This is the floor of a driverless stacker's body, above a sprung, steered drive wheel and two casters. Positions are (x, y): x from the body's rear face, negative toward the nose; y from the middle.
- Fits inside a skirt: y ±447, nose x −464 bowed at R1292, corners R92. Rear wall: x −10.
- Drive unit sweeps 268 mm diameter about (−285, 0).
- Four posts with 46 mm feet at height 214, (−365 and −240, ±235), M16 from below, parallel within 1 mrad. Each pulls up 1 kN; the wheel pushes 2.9 kN sideways.
- Casters at height 195: M10, (−295 and −215, ±272.5 and ±377.5), up to 5 kN each.
- 26 mm grommets: (−60, ±60), (−395, 170), (−75, −400).
- M10 cover pegs (−425, ±244). M6: scanner visor, screwed from above into its own threads (−455, ±20); manifold (−127, 313), (−93, 347); alarm (−352, −302 and −388).
- Alarm mouth 54 mm: (−352, −345).
- Yearly: 150.

Parallel posts are the hard requirement, because a drive unit slides on all four. Welding pulls a plate out of flat, so the deck is first laser-cut from 20 mm S355 and welded in. Then the four seats, 50 mm across and 1 mm deep, are spot-faced in one set-up. The post holes are 17.5 mm for M16, so the posts can find their place in the drive unit's bushes before they are tightened.

The outline follows the inside of the skirt and can be welded all round. A 300 mm opening clears the turning drive unit by 16 mm. The 20 mm thickness gives the M10 caster screws 17 mm of thread in the plate itself, without nuts on top. The fixings for manifold, alarm and cover pegs are threaded too. The visor's two screws pass through clearance holes.

The model, in build123d:

```python
"""Deck."""

import math
from collections import namedtuple
from build123d import *

SIDES = (-1, 1)
CUT = Mode.SUBTRACT
CLEAR = {3: 3.4, 4: 4.5, 5: 5.5, 6: 6.6, 8: 9, 10: 11, 12: 13.5, 16: 17.5}
WAY = {"+x": (1, 0, 0), "-x": (-1, 0, 0), "+y": (0, 1, 0), "-y": (0, -1, 0), "+z": (0, 0, 1), "-z": (0, 0, -1)}
BODY_HALF, SKIRT_NOSE, NOSE_R, CORNER_R, SHELL_T = 455, -472, 1300, 100, 8
DECK_Z = 215
DECK_T = 20
BULKHEAD_T = 10
CASTER_X = -255
CASTER_Y = 325
CASTER_HOLES = [(a * 40, b * 52.5) for a in SIDES for b in SIDES]  # 105 x 80 caster plate
DECK_CABLE_HOLES = [(-60, -60), (-60, 60), (-395, 170), (-75, -400)]
VISOR_HOLES = [(-455, s * 20) for s in SIDES]
COVER_T = 4.2
COVER_NOSE = -477
COVER_NOSE_R = 1305
BLOCK = 40
NOSE_BLOCK_ANGLE = 11
STEER_X = -285
DECK_HOLE_D = 300
POSTS = [(x, s * 235) for x in (-80, 45) for s in SIDES]
POST_FOOT_D = 46
SPOT_FACE = 1
CYLINDER_Y = 330
MANIFOLD_X = -110
MANIFOLD_HOLES = [(s * 17, s * 17) for s in SIDES]
SPEAKER_XY = (-352, -345)
SPEAKER_MOUTH = 54
SPEAKER_HOLES = [(0, s * 43) for s in SIDES]


def at(x, y, z, way="+z"):
    """A place whose own z points the given way."""
    return Plane((x, y, z), x_dir=(0, 1, 0) if way[1] == "x" else (1, 0, 0), z_dir=WAY[way]).location


def point(axis, along, place):
    """The point at a place, given in the two other coordinates, along an axis."""
    k = "xyz".index(axis)
    return (*place[:k], along, *place[k:])


def about(middle, size):
    return middle - size / 2, middle + size / 2


def rounds(d, axis, span, places=((0, 0),), mode=Mode.ADD):
    with Locations(*(at(*point(axis, sum(span) / 2, place), "+" + axis) for place in places)):
        Cylinder(d / 2, abs(span[1] - span[0]), mode=mode)


def holes(d, axis, span, places=((0, 0),)):
    rounds(d, axis, span, places, CUT)


Strip = namedtuple("Strip", "plane start heading t steps")


def nose_strip(half, nose, back, big, small, t, flat):
    """A U in plan by its outside: two sides, two corners and a bowed nose, with short flats between the arcs."""
    bow = math.asin((half - small) / math.hypot(big - small, flat)) - math.atan2(flat, big - small)
    side = back - (nose + big - (big - small) * math.cos(bow) + flat * math.sin(bow))
    corner = (small - t, 90 - math.degrees(bow))
    return Strip(Plane.XY, (back, half - t / 2), 180, t, [side, corner, flat, (big - t, 2 * math.degrees(bow)), flat, corner, side])


def skirt_strip(proud, t, back=0):
    return nose_strip(BODY_HALF + proud, SKIRT_NOSE - proud, back, NOSE_R + proud, CORNER_R + proud, t, 10)


def station(path, index, share, left=0):
    """Point and heading, a share of the way through a step and so far to the left of the centre line."""
    here, way = Vector(path.start), Vector(1, 0).rotate(Axis.Z, path.heading)
    for k, step in enumerate(path.steps[:index + 1]):
        part = share if k == index else 1
        if isinstance(step, tuple):
            arm = way.rotate(Axis.Z, -90) * math.copysign(step[0] + path.t / 2, step[1])
            here, way = here - arm + arm.rotate(Axis.Z, step[1] * part), way.rotate(Axis.Z, step[1] * part)
        else:
            here += way * (step * part)
    return here + way.rotate(Axis.Z, 90) * left, way


def strip(path, level=0, side=0):
    """The section of a bent strip; with side (1 left, -1 right), the area that this face of it encloses."""
    with BuildSketch(path.plane.offset(level)) as sketch:
        with BuildLine():
            ends = []
            for left in ([side * path.t / 2] if side else about(0, path.t)):
                for k, step in enumerate(path.steps):
                    a, middle, b = (station(path, k, share, left)[0] for share in (0, 0.5, 1))
                    ThreePointArc(a, middle, b) if isinstance(step, tuple) else Line(a, b)
                ends.append((station(path, 0, 0, left)[0], b))
            for a, b in (ends if side else zip(*ends)):
                Line(a, b)
        make_face()
    return sketch.sketch


def plate(sketch, thickness, way, mode=Mode.ADD):
    extrude(sketch, thickness, dir=WAY[way], mode=mode)


NOSE_BLOCKS = [Pos(COVER_NOSE + COVER_NOSE_R, 0, DECK_Z) * Rot(0, 0, s * NOSE_BLOCK_ANGLE) * Pos(COVER_T + BLOCK / 2 + 0.16 - COVER_NOSE_R, 0, 0) for s in SIDES]
NOSE_BLOCK_HOLE = 4
NOSE_STUDS = [tuple((place * Pos(NOSE_BLOCK_HOLE, 0, 0)).position)[:2] for place in NOSE_BLOCKS]
CASTER_BOLTS = [(CASTER_X + x, s * CASTER_Y + y) for s in SIDES for x, y in CASTER_HOLES]
POST_PLACES, POST_Z, POST_SEAT_D = [(STEER_X + x, y) for x, y in POSTS], DECK_Z - SPOT_FACE, POST_FOOT_D + 4
MANIFOLD_BOLTS = [(MANIFOLD_X + x, CYLINDER_Y + y) for x, y in MANIFOLD_HOLES]
SPEAKER_BOLTS = [(SPEAKER_XY[0] + x, SPEAKER_XY[1] + y) for x, y in SPEAKER_HOLES]
GROMMET_HOLE = 26

span = (DECK_Z - DECK_T, DECK_Z)
with BuildPart() as part:
    plate(strip(skirt_strip(0, SHELL_T, -BULKHEAD_T), span[0], 1), DECK_T, "+z")
    holes(DECK_HOLE_D, "z", span, [(STEER_X, 0)])
    holes(GROMMET_HOLE, "z", span, DECK_CABLE_HOLES)
    holes(CLEAR[16], "z", span, POST_PLACES)  # the posts are screwed down while they stand in their bushes
    holes(POST_SEAT_D, "z", (POST_Z, DECK_Z), POST_PLACES)  # spot-faced in one set-up after welding, so that the posts stand parallel
    holes(10, "z", span, CASTER_BOLTS + NOSE_STUDS)
    holes(CLEAR[6], "z", span, VISOR_HOLES)
    holes(SPEAKER_MOUTH, "z", span, [SPEAKER_XY])
    holes(6, "z", span, MANIFOLD_BOLTS + SPEAKER_BOLTS)

result = part.part
```
